Job: close the free end of a robot cleaner's brush roller and hold the pin it turns on. All distances run outward from the end face of the roller's core.

The core is ABS. Its bore is 12.74 mm at the end face and narrows inward by 0.55° per side. Its ribs reach radius 10.6, its bristles 20.4. The steel pin is 3 × 12 mm, knurled over the inner 6 mm, and must reach 7.4 outward, into a ball bearing whose cap begins at 4.6.

The roller turns at 1,000 rpm. At worst the robot's whole weight, 39 N, rests on this end while it crosses a sill. Hair winds toward the bearing and has to be kept off it. Dust and some water get in. 300,000 a year.

The core is ABS, so this end is ABS too and can be welded into it. All shapes lie round one axis, and the mould opens along it.

A 9 mm spigot with the bore's own taper centres the piece. It is 0.06 mm over size, and its tip is reduced to find the hole.

The pin sits in a bore 8 mm deep, 7 mm of it parallel at 2.94 mm, with a tapered mouth. From the parallel part to the bearing's middle it stands free for about 3.7 mm: 39 N × 3.7 mm / 2.65 mm³ = 54 MPa in the steel, which is harmless.

A 26 mm flange stands beyond the ribs and stops hair that has drawn down to the core. It does not stop all hair: the bristles reach 7.4 mm further out than its rim, and hair on them can pass over it into the gap at the bearing's cap and wind onto the pin. This gap has to be cleared whenever the roller is cleaned, and the user's instructions must say so. Its outer face has a ring-shaped recess, 1.4 mm deep, between rim and hub. The hub ends 1.2 mm short of the cap. Inside, the spigot is cored out round the pin's boss, which leaves walls of about 1.3 to 1.9 mm there. Two spots would still be too thick for ABS, and likely to sink or hold voids, if this ring-shaped coring ended 8 mm deep and the boss were solid below the pin: the hub, with 4 mm round the pin, and the boss's inner end, 5.6 mm across. The coring therefore goes 10 mm deep, into the flange, which leaves 2.4 mm under the hub's face. The boss has a 3 mm hole, 2.5 mm deep, from the spigot's end, which leaves 1.9 mm below the pin's bore. The hub keeps its 11 mm diameter, because it covers the 7 mm bearing against hair.

CAD program (build123d, mm):

```python
"""Roller idle end. z runs outward along the roller's axis from the roller's middle; the core's end face lies at z = 80."""

from functools import cache
from math import radians, tan
from build123d import *

DRAFT, DEEP = 1, 0.55  # degrees; tall walls take the smaller one
TIGHT = 0.06
ROLLER_HALF = 80


def disc(d, *spots):
    with BuildSketch() as sketch:
        with Locations(*(spots or [(0, 0)])):
            Circle(d / 2)
    return sketch.sketch


def shape(*corners):
    """A closed outline. A corner (x, y, r) is rounded; a corner in a list, [x, y], is a point on an arc between its neighbours."""
    with BuildSketch() as sketch:
        with BuildLine():
            for before, here, after in zip(corners[-1:] + corners[:-1], corners, corners[1:] + corners[:1]):
                if isinstance(here, list):
                    ThreePointArc(before[:2], tuple(here), after[:2])
                elif not isinstance(after, list):
                    Line(here[:2], after[:2])
        make_face()
        for x, y, r in (c for c in corners if len(c) == 3):
            fillet(sketch.vertices().sort_by_distance((x, y, 0))[0], r)
    return sketch.sketch


def prism(sketch, start, end, draft=DRAFT, on=Plane.XY):
    """The sketch, carried from start to end along the plane's normal. It narrows on the way by the draft; a negative draft widens it."""
    way, solids = (1 if end > start else -1), []
    for face in sketch.faces():
        solid = extrude(Pos(0, 0, start) * face, abs(end - start), dir=(0, 0, way), mode=Mode.PRIVATE).solid()
        if draft:
            sides = [f for f in solid.faces() if f.geom_type != GeomType.PLANE or abs(f.normal_at().Z) < 0.5]
            solid = solid.draft(sides, Plane((0, 0, start), z_dir=(0, 0, way)), draft)
        solids.append(solid.moved(on.location))
    return solids


def turned(profile, *spots, on=Plane.XY):
    """The profile (radius, height), revolved about the plane's normal at each place."""
    solid = revolve(Plane.XZ * profile, Axis.Z, mode=Mode.PRIVATE).solid()
    return [solid.moved(on.location * Pos(*spot)) for spot in spots or [(0, 0)]]


def cut(*tools):
    add([solid for tool in tools for solid in tool], mode=Mode.SUBTRACT)


def join(*features):
    add([solid for feature in features for solid in feature])


def fit(d, spots, mouth, floor, on=Plane.XY, land=3):
    """A press seat for a diameter d: a straight land, after a tapered lead-in."""
    lead_in = floor + land * (1 if mouth > floor else -1)
    return prism(disc(d - TIGHT, *spots), floor, lead_in, 0, on) + prism(disc(d - TIGHT, *spots), lead_in, mouth, -5, on)


ROLLER_BORE_END = 11.2 + 2 * ROLLER_HALF * tan(radians(DEEP))


def roller_flange(hub):
    """The flange that keeps hair off the bearing, and the spigot in the core."""
    start, plug = ROLLER_HALF, ROLLER_BORE_END / 2 + TIGHT / 2
    return turned(shape((0, start - 9), (plug - 0.5, start - 9), (plug - 8.5 * tan(radians(DEEP)), start - 8.5),
                        (plug, start), (13, start), (13, start + 2.9), (12.5, start + 3.4),
                        (11.4, start + 3.4), (11.3, start + 2), (5.5, start + 2), (5.4, start + hub), (0, start + hub)))


@cache
def make_roller_idle_end():
    with BuildPart() as end:
        join(roller_flange(3.4))
        cut(fit(3, [(0, 0)], ROLLER_HALF + 3.4, ROLLER_HALF - 4.6, land=7),
            prism(disc(9.4) - disc(5.6), ROLLER_HALF - 9, ROLLER_HALF + 1), prism(disc(3), ROLLER_HALF - 9, ROLLER_HALF - 6.5))  # keep hub and boss thin enough for ABS
    return end.part


result = make_roller_idle_end()
```
